- The head of the cylinder that tilts a breaker's hammer. It joins barrel and gland and lets oil in on the rod's side.
- Datum: the top face, on which the gland's flange lies (139.7 mm across, eight M12 screws on a 114 mm circle).
- The gland's spigot fills the 89 mm bore down to 28 mm; from there to 60 mm it is 83 mm across. Its O-ring and back-up ring seal in the bore from 10 to 16 mm down, which must stay plain there.
- The piston stops at 60 mm. Its seal is pushed in from the top at assembly.
- The barrel is 114.3 mm outside and comes up from below. Its end must stay clear of the piston.
- Port: G1/2 for a banjo, with a 34 mm spot face.
- Load: 250 bar, and 155 kN on the gland when the piston stops against it.
- 40 a year, outdoors.

This ring needs a thick wall for threads and port, which the barrel doesn't have. I turn it from S355, 139.7 mm outside and 75 mm long, so it welds to the barrel.

A 20 mm socket takes the barrel up to 55 mm below the top. The piston stops at 60, so in work its seal never meets the joint. The step of 12.7 mm outside the barrel holds a full fillet weld.

The port sits 38 mm down, where the gland is slimmer and oil can pass round it. At assembly the piston's seal has to cross that port. An undercut 2 mm deep with 20° ramps keeps the seal off its edge, and the mouth is flared the same way.

At 155 kN each screw carries 19 kN, about 230 MPa. Their threads are 24 mm deep, and the circle is turned half a pitch so the port passes between two of them.

The model, in build123d:

```python
"""Small sleeve. z = 0 is its lower end, where the barrel enters; the top face, the brief's datum, is at z = 75."""

import math
from build123d import *

WELD_GAP = 0.1  # all round the barrel in its socket
SMALL = dict(tube=114.3, rod=63, head=139.7, neck=0, screws=8)
HONED = 0.03  # comes off the tube's wall after welding; the bore stays within H9
TUBE_WALL = 12.7 - HONED
SLEEVE_L = 75
SLEEVE_SOCKET = 20
PORT_RELIEF, SEAL_RAMP = (21, 2), 5.5  # width and depth of the undercut that keeps the piston's seal off the head port, and the length of its 20 degree ramps
G12 = (20.955, 1.814, 19)
PORT_AT = 37
SPOT_D = 34
SPOT_DEPTH = 2.4
PITCH = {6: 1, 8: 1.25, 10: 1.5, 12: 1.75, 16: 2, 20: 2.5, 24: 3}
ON = (Align.CENTER, Align.CENTER, Align.MIN)
DOWN = (0, 0, -1)


def polar(r, angle):
    return r * math.cos(math.radians(angle)), r * math.sin(math.radians(angle))


def circle_of(pcd, count, start=0):
    return [polar(pcd / 2, start + 360 * k / count) for k in range(count)]


def half_section(outer, inner=()):
    """Half of a turned piece, from its outside and its bore as (diameter, z), each with z rising."""
    inner = list(inner) or [(0, outer[0][1]), (0, outer[-1][1])]
    return Face(Wire.make_polygon([(d / 2, 0, z) for d, z in [*outer, *inner[::-1]]]))


def chamfered(d, z0, z1, c, between=()):
    """A diameter with both ends broken; a negative c opens a bore."""
    return [(d - 2 * c, z0), (d, z0 + abs(c)), *between, (d, z1 - abs(c)), (d - 2 * c, z1)]


def hole(at, along, d, depth, **more):
    return dict(at=tuple(at), along=tuple(along), d=d, depth=depth, **more)


def tapped(at, along, m, depth, pitch=None, core=None, drilled=None):
    step = pitch or PITCH[m]
    return hole(at, along, core or round(m - step, 1), drilled or depth + 3 * step, tap=m, tap_depth=depth, **({"pitch": pitch} if pitch else {}))


def drill(table):
    """Cuts a table of holes, with their threads and drill points, into the piece being built."""
    tools = []
    for h in table:
        d, depth = h["d"], h["depth"]
        wide, reach = h.get("tap") or h.get("ream"), h.get("tap_depth", depth - 0.1)
        mouth = [(wide, 0), (wide, reach), (d, reach)] if wide else [(d, 0)]
        if "countersink" in h:
            mouth[:1] = [(h["countersink"], 0), (mouth[0][0], (h["countersink"] - mouth[0][0]) / 2)]
        shape = half_section([*mouth, (d, depth)], [(0, 0), (0, depth + 0.3 * d)])
        tools.append(Plane(h["at"], z_dir=h["along"]) * Solid.revolve(shape, 360, Axis.Z))
    add(tools, mode=Mode.SUBTRACT)


def bore(size):
    return size["tube"] - 2 * TUBE_WALL


def head_screws(size):
    return circle_of(bore(size) + 25, size["screws"], 180 / size["screws"])


def port(d, z, drilled):
    """A G1/2 port in a diameter, from its spot face."""
    return tapped((d / 2 - SPOT_DEPTH, 0, z), (-1, 0, 0), G12[0], 17, *G12[1:], drilled=drilled - SPOT_DEPTH)


def port_relief(size):
    d, (width, depth) = bore(size), PORT_RELIEF
    return [(d, PORT_AT - width / 2 - SEAL_RAMP), (d + 2 * depth, PORT_AT - width / 2), (d + 2 * depth, PORT_AT + width / 2), (d, PORT_AT + width / 2 + SEAL_RAMP)]


def sleeve_profile(size):
    d, socket = bore(size), size["tube"] + 2 * WELD_GAP
    return (chamfered(size["head"], 0, SLEEVE_L, 1),
            [(socket + 2, 0), (socket, 1), (socket, SLEEVE_SOCKET), (d, SLEEVE_SOCKET), *port_relief(size), (d, SLEEVE_L - SEAL_RAMP), (d + 2 * PORT_RELIEF[1], SLEEVE_L)])


def sleeve_holes(size):
    return [port(size["head"], PORT_AT, (size["head"] - bore(size)) / 2 + 3)] + [tapped((x, y, SLEEVE_L), DOWN, 12, 24) for x, y in head_screws(size)]


profile = sleeve_profile(SMALL)
holes = sleeve_holes(SMALL)
spot_d = SPOT_D

with BuildPart() as piece:
    revolve(half_section(*profile), Axis.Z)
    with Locations(Plane(holes[0]["at"], z_dir=(1, 0, 0))):
        Cylinder(spot_d / 2, 2 * SPOT_DEPTH, align=ON, mode=Mode.SUBTRACT)
    drill(holes)

result = piece.part
```
